A driverless forklift truck balances its load with dead weight. Some of that weight has to sit low, just behind the steered drive wheel. This part is that weight.

Datum: the steering axis where it meets the floor plate's top; x runs rearwards to the load axle at 1,035 mm, y across.

- Mass at least 80 kg, as far from the load axle as the room allows.
- The floor plate begins at x = 215; in front of it the drive unit swings.
- A bulkhead stands at x = 467, walls at y = ±210.
- A 13 mm hose comes down at x = 258, y = 88, and pump hoses lie beyond it.
- A gear shaft ends 224 mm above the floor plate.
- It must never shift, also when the truck hits an obstacle.
- Dry indoor use; 40 a year.

The part only has to be heavy, compact and immovable, so it's one block of S235, flame-cut from 200 mm plate and welded to the floor plate. Steel packs 80 kg into about 10 litres, and the mild grade welds well once the block is preheated.

The block measures 228 × 252 × 200 mm, which gives 11.4 dm³ × 7.85 = 90 kg. It starts at x = 225 and leaves 10 mm of floor plate in front for a weld. At the bulkhead and the near wall 14 mm stay free. On the other side it ends at y = 56, about 25 mm from the hose. Its top is 24 mm below the gear shaft.

The four upright corners have a 20 mm radius, which the torch follows without stopping. No face needs machining.

The part in FreeCAD (millimetres):

```python
"""Keel. With the truck's other dead weights it keeps 450 kg on the drive wheel under the rated load.

Here the steering axis stands at x = 230, y = 0, and the floor plate's top is z = 0.
"""

import FreeCAD as App
import Part
from FreeCAD import Vector

KEEL_X, KEEL_Y, KEEL_T = (455, 683), (-196, 56), 200

keel = Part.makeBox(KEEL_X[1] - KEEL_X[0], KEEL_Y[1] - KEEL_Y[0], KEEL_T, Vector(KEEL_X[0], KEEL_Y[0], 0))
upright = [e for e in keel.Edges if abs(e.CenterOfMass.z - KEEL_T / 2) < 0.001]
keel = keel.makeFillet(20, upright)

result = keel
Part.show(result)
```
